Two steel pipes carry an autoclave's safety valves up through its sheet deck. The deck must not touch them, because the vessel below grows when hot. Design the seal that keeps spilled water out of the gap round one pipe.

- Pipe: 30 mm diameter, smooth, ending 12 mm above the deck, where the valve's hexagon begins.
- Hole in the deck: 37 mm, nominally concentric, so 3.5 mm of gap all round. The pipe may stand anywhere within it.
- The second pipe, with its own seal, stands 50 mm away, centre to centre.
- Motion: the pipe rises up to 0.9 mm from cold to hot, every cycle.
- Temperature: 5 °C to 126 °C at the pipe.
- Fitted by hand before the valve goes on, and wiped daily.
- 4,000 a year.

The seal has to follow a pipe that rises 0.9 mm and may stand off centre. So it grips the pipe and only presses on the deck. Silicone stays elastic at 126 °C, and a ring of this size is compression moulded.

The collar is 3 mm high with a 28.8 mm bore. On the 30 mm pipe it stretches by 30 / 28.8, or 4 %, and holds itself without a clip.

From the collar a lip about 2 mm thick slopes down and out, so water runs away from the pipe. Unloaded, its foot hangs 1.2 mm below the deck's surface. When the pipe has risen 0.9 mm, 0.3 mm of press is left.

The foot is a flat 1 mm wide, from 22 to 23 mm radius. If the pipe touches one side of the hole, the far edge lies 18.5 + 3.5 = 22 mm from its axis, so the foot still lands on metal. The outside diameter is 46 mm, and a little more once stretched, which leaves about 3 mm between the two seals.

The part in CadQuery (millimetres):

```python
"""Riser seal."""

import cadquery as cq

SKIRT_W = 8
SKIRT_H = 4
SKIRT_GRIP, SKIRT_PRESS = 0.6, 1.2  # the lips stay on the deck when the hot vessel grows upward
RISER_D = 30


def turned(*points):
    """A solid of revolution about z through (r, z) corners."""
    return cq.Workplane("XZ").polyline(points).close().revolve(360, (0, 0, 0), (0, 1, 0))


d = RISER_D

r, grip = d / 2, d / 2 - SKIRT_GRIP

result = turned((grip, 1), (r + 3, 1), (r + SKIRT_W - 1, -SKIRT_PRESS), (r + SKIRT_W, -SKIRT_PRESS), (r + SKIRT_W, 0.7), (r + 3, SKIRT_H - 1), (r + 2.5, SKIRT_H), (grip, SKIRT_H))
```
